Gloved users close a small sterile sample vessel with this cap and thumb it off again, often with one hand. One million are needed a year.

Depths are from the top face of the vessel's collar, on its axis:

- The collar is 17.2 mm across at 2.5 mm down and narrows by 1 degree a side towards the top, which has a 0.4 mm chamfer. Below 2.5 mm it runs in at 25 degrees to the axis, to 3 mm down.
- Under the collar is a 12.5 mm square column, 16.85 mm across its rounded corners.
- The mouth is 11 mm square at the top face.
- The cap may reach 7 mm down, 8 mm up and 22 mm across.
- It must go on at any angle and come off with a straight pull of 10 to 30 N.
- It stops splashes, need not be airtight, and must vent below 1 bar if the sample boils.
- It sees 0 to 40 °C and 40 kGy of gamma.

Any-angle closing makes the cap round, and the pull force makes it soft. It is injection moulded in LDPE, with a 1 mm roof that rests on the collar and a skirt about 0.85 mm thick. The 17.5 mm bore clears the collar by 0.19 mm a side.

Four beads of 30 degrees each sit on a 16.8 mm circle and catch the collar by 0.2 mm a side. Being short, they let the skirt bend between them. I estimate 140 N per mm of spread, so the pull is 0.2 × 140 × tan(25° + 11° of friction) = 20 N, to be tested.

When shut, the ramp still spreads the beads by 0.08 mm, which draws the roof down. Under pressure the roof lifts first and gas leaves between the beads.

The beads stand 0.4 mm in from the bore, 4.8% of their radius, so the cap strips off a plain core. The lower edge flares to 19.7 mm, 3.6 mm beyond the column's flats, for the thumb.

The part in CadQuery (millimetres):

```python
"""Cap, roof up: z = 0 is the skirt's lower edge, and the collar's top face meets the ceiling at z = 4.8."""

from math import radians, tan
import cadquery as cq

DRAFT = 0.5
ROOT_R = 0.3
COLLAR_D = 17.2
COLLAR_H = 3
RAMP_H = 0.5
RAMP_ANGLE = 25
CAP_D = 19.2
CAP_H = 5.8
CAP_R = 0.6
CAP_DRAFT = 1
FLARE_D = 19.7
FLARE_H = 0.9
FLARE_LAND = 0.3
FLARE_R = 2
ROOF = 1
SKIRT_BORE = 17.5
BEADS = 4
BEAD_CATCH = 0.2
BEAD_PRELOAD = 0.08  # by which the ramp still spreads the beads when the cap is shut
BEAD_LAND = 0.2
BEAD_LEAD = 20  # degrees
BEAD_ARC = 30  # short, so that the skirt gives by bending between the beads
BEAD_CLIMB = (BEAD_CATCH - BEAD_PRELOAD) / tan(radians(RAMP_ANGLE))
CEILING = CAP_H - ROOF


def lean(height, degrees=DRAFT):
    """How far a sloping wall moves in over a height."""
    return height * tan(radians(degrees))


skirt = CAP_D / 2 + lean(CAP_H - FLARE_H, CAP_DRAFT)

# Roof and skirt, flared for the thumb
wall = cq.Sketch().polygon([
    (FLARE_D / 2, 0), (FLARE_D / 2 - lean(FLARE_LAND, CAP_DRAFT), FLARE_LAND), (skirt, FLARE_H), (CAP_D / 2, CAP_H),
    (0, CAP_H), (0, CEILING), (SKIRT_BORE / 2, CEILING), (SKIRT_BORE / 2 + lean(CEILING, CAP_DRAFT), 0), (FLARE_D / 2, 0),
])
for corner, radius in (((FLARE_D / 2, FLARE_LAND, 0), CAP_R), ((skirt, FLARE_H, 0), FLARE_R), ((CAP_D / 2, CAP_H, 0), CAP_R),
                       ((SKIRT_BORE / 2, CEILING, 0), ROOT_R)):
    wall = wall.vertices(cq.selectors.NearestToPointSelector(corner)).fillet(radius).reset()
cap = cq.Workplane("XZ").placeSketch(wall).revolve(360, (0, 0, 0), (0, 1, 0))

# Beads that press on the collar's ramp
crest, root = COLLAR_D / 2 - BEAD_CATCH, (SKIRT_BORE + CAP_D) / 4 - ROOT_R
land = CEILING - COLLAR_H + RAMP_H - BEAD_CLIMB
bead_body = (
    cq.Workplane("XZ")
    .polyline([(crest, land), (crest, land - BEAD_LAND), (root, land - BEAD_LAND - (root - crest) / lean(1, BEAD_LEAD)),
               (root, land + (root - crest) / lean(1, RAMP_ANGLE))])
    .close()
    .revolve(BEAD_ARC, (0, 0, 0), (0, 1, 0))
)
for bead in range(BEADS):
    cap = cap.union(bead_body.rotate((0, 0, 0), (0, 0, 1), bead * 360 / BEADS - BEAD_ARC / 2))

result = cap
```
